- Fixed half of the first hinge of a hand-worn extra finger; it also winds up the tendon that curls the outer joints.
- Datum: on the rear face, midway between the two dowel holes; y forward, z to the back of the hand, x away from the hand.
- Behind: a plate, z ±7, with 1.75 mm dowels at x ±4, z 0.
- Hinge: 3 mm pin along x at y 14.5, z −2. The moving fork has a gap of 7.6 mm, cheeks of 4.7 mm radius and a web 5.2 mm ahead of the pin. It swings 0 to 85 degrees toward the palm, with stops at both ends.
- The fork leaves a slot 3.8 mm wide at x −1.9, of 9.6 mm radius about the pin.
- Tendon, 0.6 mm, at x −1.9, z 4.8: wind up about 13 mm over the swing. Elastic, 1 mm, at x 1.9, z 3.
- Loads: 620 N mm of twist about y, 25 N in the tendon.
- Ten a year; sweat and rinsing.

Winding 13 mm in 85 degrees (1.48 rad) asks for a radius of about 8.8 mm. So the tongue carries a grooved drum sector with its floor at 8.6 mm, which puts the line's middle at 8.9. Its rims, at 9.3 mm, clear the fork's slot by 0.3.

The twist decides the rest. The tongue is 7 mm wide, with 0.3 mm of play each side, and stays solid but for the pin's hole and glue port, the drum's groove and a 1.4 mm slot for the elastic. The pin is fast here, in a 3.1 mm hole with square edges, and is glued through a 2 mm port from the palm side.

The tongue's square end stops the straight finger. At 85 degrees the fork meets a flat 7.4 to 7.7 mm below the datum, so the block reaches down to 8 mm, deeper than the plate.

It is PLA, printed solid on its back so that the layers run along tongue and drum, then drilled for the pin.

The part in FreeCAD (millimetres):

```python
"""Knuckle block."""

import FreeCAD as App
import Part
from FreeCAD import Vector
from math import hypot, radians, sqrt, tan

FAR = 40  # reach of cuts that run right through
KNUCKLE_Y, KNUCKLE_Z = 14.5, -2  # the low pin leaves room for the drum
TONGUE, TONGUE_REACH, CHEEK_REACH = 7, 5.2, 4.7
TOP, SWING, BOSS = 7, 85, 7
PLAY = 0.3  # round and beside each tongue
STOP_ARM = 2.5  # the stop faces begin this far from the pin's level
KNUCKLE_SLOT_WIDTH, SLOT_ROOF = 1.4, 4.6  # cord slot in each tongue
EDGE = 0.3  # chamfer of seams, mouths and forks
DOWEL_HOLE_D = 2
DOWEL_DEPTH = 2.8
KNUCKLE_SEAT_D = 3.1
GLUE_PORT_D = 2
CORD_ARM, CHANNEL_D, EYE_D = 3, 2, 1.2
CORD_SHIFT = 1.9  # at the knuckle the tendon lies so far toward the hand and the elastic so far from it, so that they cross without touching
DRUM_RADIUS = 8.6
DRUM_RIM = 9.3
DRUM_WIDTH = 3
DRUM_FOOT = 4.4
TUNNEL_FLOOR, TUNNEL_ROOF, DRUM_BLEND = 4.5, 5.9, 3.7  # the tendon's way through the block, and its bend on to the drum
DOWEL_PITCH = 8
SHOULDER = CHEEK_REACH + PLAY
BLOCK_LENGTH = KNUCKLE_Y - CHEEK_REACH - PLAY
BLOCK_REAR, BLOCK_FRONT = 17, 15
BLOCK_DEPTH = 8  # below the centre line, where the tongue stops the bent knuckle


def polygon(points):
    return Part.makePolygon(points + points[:1])


def side_slab(profile, start, end):
    """A solid from start to end across the hand. Its profile is drawn round the pin: x runs to the end of the ear and y to the back of the hand."""
    slab = Part.Face(profile).extrude(Vector(0, 0, end - start))
    turn = App.Rotation(Vector(0, 1, 0), Vector(0, 0, 1), Vector(1, 0, 0))
    slab.Placement = App.Placement(Vector(start, KNUCKLE_Y, KNUCKLE_Z), turn)
    return slab


def on_ear(radius, angle, along=0):
    """A point on the ear's round, turned toward the palm by angle and moved along the tangent there."""
    return App.Rotation(Vector(0, 0, 1), -angle).multVec(Vector(radius, -along, 0))


def mitre(reach):
    """The two ends of the palm-side bevel that lets the bodies fold."""
    slope = tan(radians(90 - SWING / 2))
    start = Vector(-reach, -CHEEK_REACH * slope, 0)
    return start, start + Vector(-TOP, -TOP * slope, 0)


def tongue_profile():
    """Square on the back, where it stops the straight digit; round below; then flat again, where it stops the curl."""
    reach, radius, top = TONGUE_REACH, TONGUE_REACH - PLAY, TOP - KNUCKLE_Z - EDGE
    root = on_ear(reach, SWING, FAR / 2)
    ear = Part.Arc(Vector(radius, 0, 0), on_ear(radius, SWING / 2), on_ear(radius, SWING)).toShape()
    outline = Part.makePolygon([
        on_ear(radius, SWING),
        on_ear(reach, SWING, STOP_ARM),
        root,
        Vector(root.x, top + TOP, 0),
        Vector(reach - TOP, top + TOP, 0),
        Vector(reach, top, 0),
        Vector(reach, STOP_ARM, 0),
        Vector(radius, 0, 0),
    ])
    return Part.Wire([ear] + outline.Edges)


def shoulder_profile():
    """All that lies in front of a tongue's shoulders."""
    start, end = mitre(SHOULDER)
    return polygon([Vector(-SHOULDER, FAR, 0), start, end, Vector(FAR, end.y, 0), Vector(FAR, FAR, 0)])


def slot_profile():
    """The elastic's room in the tongue: under its roof and round the boss. The tongue stays whole behind and below the boss."""
    radius, roof = BOSS / 2, SLOT_ROOF - KNUCKLE_Z
    above = Vector(0, radius, 0)
    below = Vector(GLUE_PORT_D, -sqrt(radius ** 2 - GLUE_PORT_D ** 2), 0)
    boss = Part.Arc(above, Vector(radius, 0, 0), below).toShape()
    outline = Part.makePolygon([
        below,
        Vector(GLUE_PORT_D, roof - FAR, 0),
        Vector(FAR - SHOULDER, roof - FAR, 0),
        Vector(FAR - SHOULDER, roof, 0),
        Vector(-SHOULDER, roof, 0),
        Vector(-SHOULDER, radius, 0),
        above,
    ])
    return Part.Wire([boss] + outline.Edges)


def drum_profile():
    back, foot, roof = KNUCKLE_SEAT_D / 2 + EDGE, -DRUM_FOOT, TUNNEL_ROOF - KNUCKLE_Z
    low = Vector(sqrt(DRUM_RIM ** 2 - foot ** 2), foot, 0)
    high = Vector(sqrt(DRUM_RIM ** 2 - roof ** 2), roof, 0)
    rim = Part.Arc(low, Vector(DRUM_RIM, 0, 0), high).toShape()
    outline = Part.makePolygon([high, Vector(back, roof, 0), Vector(back, foot, 0), low])
    return Part.Wire([rim] + outline.Edges)


def groove_profile():
    """The tunnel through the block, whose floor runs on into the drum's groove."""
    floor, roof, rear = TUNNEL_FLOOR - KNUCKLE_Z, TUNNEL_ROOF - KNUCKLE_Z, -KNUCKLE_Y - 1
    rise = floor - DRUM_BLEND
    centre = Vector(sqrt((DRUM_RADIUS - DRUM_BLEND) ** 2 - rise ** 2), rise, 0)  # from the knuckle's pin
    onto = centre * (DRUM_RADIUS / centre.Length)
    foot = Vector(sqrt(DRUM_RADIUS ** 2 - (DRUM_FOOT + 1) ** 2), -DRUM_FOOT - 1, 0)
    bend = Vector(centre.x, floor, 0)
    middle = (bend - centre) + (onto - centre)
    middle = centre + middle * (DRUM_BLEND / hypot(middle.x, middle.y))
    outline = Part.makePolygon([
        foot,
        Vector(FAR, foot.y, 0),
        Vector(FAR, roof, 0),
        Vector(rear, roof, 0),
        Vector(rear, floor, 0),
        bend,
    ])
    blend = Part.Arc(bend, middle, onto).toShape()
    groove = Part.Arc(onto, Vector(DRUM_RADIUS, 0, 0), foot).toShape()
    return Part.Wire(outline.Edges + [blend, groove])


web = KNUCKLE_Y + TONGUE_REACH  # the floor of the fork, ahead of the pin
outline = polygon([
    Vector(-BLOCK_REAR / 2, 0, -BLOCK_DEPTH),
    Vector(BLOCK_REAR / 2, 0, -BLOCK_DEPTH),
    Vector(BLOCK_FRONT / 2, BLOCK_LENGTH, -BLOCK_DEPTH),
    Vector(TONGUE / 2, BLOCK_LENGTH, -BLOCK_DEPTH),
    Vector(TONGUE / 2, web, -BLOCK_DEPTH),
    Vector(-TONGUE / 2, web, -BLOCK_DEPTH),
    Vector(-TONGUE / 2, BLOCK_LENGTH, -BLOCK_DEPTH),
    Vector(-BLOCK_FRONT / 2, BLOCK_LENGTH, -BLOCK_DEPTH),
])
block = Part.Face(outline).extrude(Vector(0, 0, BLOCK_DEPTH + TOP))
block = block.makeChamfer(EDGE, [e for e in block.Edges if e.BoundBox.ZLength < 0.01])

# tongue
block = block.cut(side_slab(shoulder_profile(), -FAR, FAR).cut(side_slab(tongue_profile(), -FAR, FAR)))
block = block.cut(side_slab(shoulder_profile(), -FAR, -TONGUE / 2))
block = block.cut(side_slab(shoulder_profile(), TONGUE / 2, FAR))
block = block.cut(side_slab(slot_profile(), CORD_SHIFT - KNUCKLE_SLOT_WIDTH / 2, CORD_SHIFT + KNUCKLE_SLOT_WIDTH / 2))
# the seat's edges hold the pin against the fork's twist and stay square; the pin's tip has the lead-in
block = block.cut(Part.makeCylinder(KNUCKLE_SEAT_D / 2, 2 * FAR, Vector(-FAR, KNUCKLE_Y, KNUCKLE_Z), Vector(1, 0, 0)))
block = block.removeSplitter()

# drum and the tendon's way
block = block.fuse(side_slab(drum_profile(), -CORD_SHIFT - DRUM_WIDTH / 2, -CORD_SHIFT + DRUM_WIDTH / 2)).removeSplitter()
block = block.cut(side_slab(groove_profile(), -CORD_SHIFT - EYE_D / 2, -CORD_SHIFT + EYE_D / 2))

# the elastic's way from the glue face
block = block.cut(Part.makeCylinder(CHANNEL_D / 2, BLOCK_LENGTH, Vector(CORD_SHIFT, 0, CORD_ARM), Vector(0, 1, 0)))

# the pin is glued through this port once it is in, clear of the cheeks
block = block.cut(Part.makeCylinder(GLUE_PORT_D / 2, BLOCK_DEPTH, Vector(0, KNUCKLE_Y, KNUCKLE_Z), Vector(0, 0, -1)))

# dowel holes
for x in (-DOWEL_PITCH / 2, DOWEL_PITCH / 2):
    mouth = Vector(x, 0, 0)
    block = block.cut(Part.makeCylinder(DOWEL_HOLE_D / 2, DOWEL_DEPTH, mouth, Vector(0, 1, 0)))
    block = block.cut(Part.makeCone(DOWEL_HOLE_D / 2 + EDGE, DOWEL_HOLE_D / 2, EDGE, mouth, Vector(0, 1, 0)))

result = block.removeSplitter()
Part.show(result)
```
